Design the cutting blade of a robotic mower that trims a little grass every day, unattended and in any weather.

- Cutting circle: 250 mm.
- Drive: direct, 3,000 rpm, 0.35 Nm, 0.55 Nm at peak. The motor can run either way.
- Mounting: against the flat lower face of a 44 mm flange with an 18 mm spigot, 1.5 mm long; four M5 screws from below on a 32 mm circle, at 90°.
- A fixed guard surrounds it, 6.5 mm beyond the cutting circle.
- Mean power for the whole mower is only 69 W, so it must cut with little torque.
- It must stop within 2 s under the motor's own braking.
- Caretakers replace it with one hand tool.
- 3,000 a year, plus spares.

Little torque means a sharp, thin, light blade. I use 1.9 mm stainless 420, which hardens to hold an edge and does not rust between daily cuts. The outline is laser-cut, then the blade is hardened and ground.

Four arms taper from 56 mm at the root to 22 mm at the tip. Both edges of each arm are ground at 25° over the outer 62 mm, so reversing the motor brings up four fresh edges. The bevel is on the upper face, which puts the cutting edge at the bottom.

At 3,000 rpm the tips run at 39 m/s. An arm of about 51 g pulls with some 350 N, or 3.3 MPa over its 56 × 1.9 mm root. The taper keeps the inertia near 0.00115 kg m², so 0.55 Nm stops it in about 0.7 s.

The 18.3 mm bore centres on the spigot, and the screws pass through 5.5 mm holes.

The part in build123d (millimetres):

```python
"""Blade. z = 0 on its lower face; its upper face, at z = 1.9, bears on the flange."""

import math
from build123d import *

SIDES = (-1, 1)  # the edges of the arm on +x, at -y and +y
CUT = Mode.SUBTRACT
DRAFT = 1
BLADE_R = 125


def polar(radius, count, start=0, centre=(0, 0)):
    turns = [math.radians(start + 360 * k / count) for k in range(count)]
    return [(centre[0] + radius * math.cos(t), centre[1] + radius * math.sin(t)) for t in turns]


BLADE_T, BLADE_TIP, BLADE_ROOT, BLADE_BEVEL, BLADE_EDGE = 1.9, 22, 56, 25, 62
BLADE_BORE = 18.3
BLADE_HOLE = 5.5
BLADE_SCREWS = polar(16, 4)


def grown(points, grow):
    """Corners (u, v) or (u, v, radius), offset outward."""
    spots = [Vector(*p[:2]) for p in points]
    turn = math.copysign(1, sum(a.cross(b).Z for a, b in zip(spots, spots[1:] + spots[:1])))
    corners = []
    for k, (_, _, *radius) in enumerate(points):
        a, b = (spots[k] - spots[k - 1]).normalized(), (spots[(k + 1) % len(spots)] - spots[k]).normalized()
        tip = spots[k] + (a + b).cross(Vector(0, 0, turn)) * (grow / (1 + a.dot(b)))
        corners.append((tip.X, tip.Y, max(radius[0] + grow * math.copysign(1, turn * a.cross(b).Z), 0.3) if any(radius) else 0))
    return corners


def rounded(corners, at=0):
    """Each corner as one point, or as the start, middle and end of its arc."""
    spots = [Vector(u, v, at) for u, v, _ in corners]
    for k, (tip, (_, _, radius)) in enumerate(zip(spots, corners)):
        a, b = (tip - spots[k - 1]).normalized(), (spots[(k + 1) % len(spots)] - tip).normalized()
        half = math.acos(max(-1, min(a.dot(b), 1))) / 2
        reach = radius * math.tan(half)
        yield [tip - a * reach, tip + (b - a).normalized() * (radius / math.cos(half) - radius), tip + b * reach] if radius else [tip]


def outline(points, at=0, grow=0, plane=Plane.XY):
    """A sketch through corners, at a height over the plane and offset outward by grow."""
    corners, edges = list(rounded(grown(points, grow), at)), []
    for corner, following in zip(corners, corners[1:] + corners[:1]):
        if len(corner) == 3:
            edges.append(Edge.make_three_point_arc(*corner))
        edges.append(Edge.make_line(corner[-1], following[0]))
    return plane * Face(Wire(edges))


def drafted(points, start, end, draft=DRAFT, grow=0, plane=Plane.XY, edge=0):
    """A sketch drawn from one height to another, narrowing on the way; edge rounds its far rim."""
    way = Axis(plane.from_local_coords((0, 0, start)), plane.z_dir * (end - start))
    solid = Solid.extrude(outline(points, start, grow, plane), plane.z_dir * (end - start))
    if draft:
        solid = solid.draft(solid.faces().sort_by(way)[1:-1], Plane(way.position, z_dir=way.direction), draft)
    return solid.fillet(edge, solid.faces().sort_by(way)[-1].edges()) if edge else solid


def around(shape, count, start=0):
    return [shape.rotate(Axis.Z, start + 360 * k / count) for k in range(count)]


def blade_edges():
    """The two cutting edges of the arm on +x, each from its root to the tip."""
    tip = math.sqrt(BLADE_R ** 2 - (BLADE_TIP / 2) ** 2)
    return [((BLADE_ROOT / 2, side * BLADE_ROOT / 2), (tip, side * BLADE_TIP / 2)) for side in SIDES]


def blade_outline():
    (root, tip), _ = blade_edges()
    arm = [(Vector(root), 22), (Vector(tip), 0), (Vector(tip[0], -tip[1]), 0)]
    return [(*tuple(p.rotate(Axis.Z, 90 * k))[:2], r) for k in range(4) for p, r in arm]


run = BLADE_T / math.tan(math.radians(BLADE_BEVEL))
with BuildPart() as blade:
    extrude(outline(blade_outline()), BLADE_T, dir=(0, 0, 1))
    for side, (root, tip) in zip(SIDES, blade_edges()):
        way = (Vector(tip) - Vector(root)).normalized()
        across = Plane(Vector(tip) - way * BLADE_EDGE, x_dir=Vector(-way.Y, way.X), z_dir=way)
        wedge = drafted([(side * run, -BLADE_T), (side * run, 2 * BLADE_T), (-2 * side * run, 2 * BLADE_T)], 0, BLADE_EDGE + 5, 0, plane=across)
        add(around(wedge, 4), mode=CUT)
    Hole(BLADE_BORE / 2)
    with Locations(*BLADE_SCREWS):
        Hole(BLADE_HOLE / 2)

result = blade.part
```
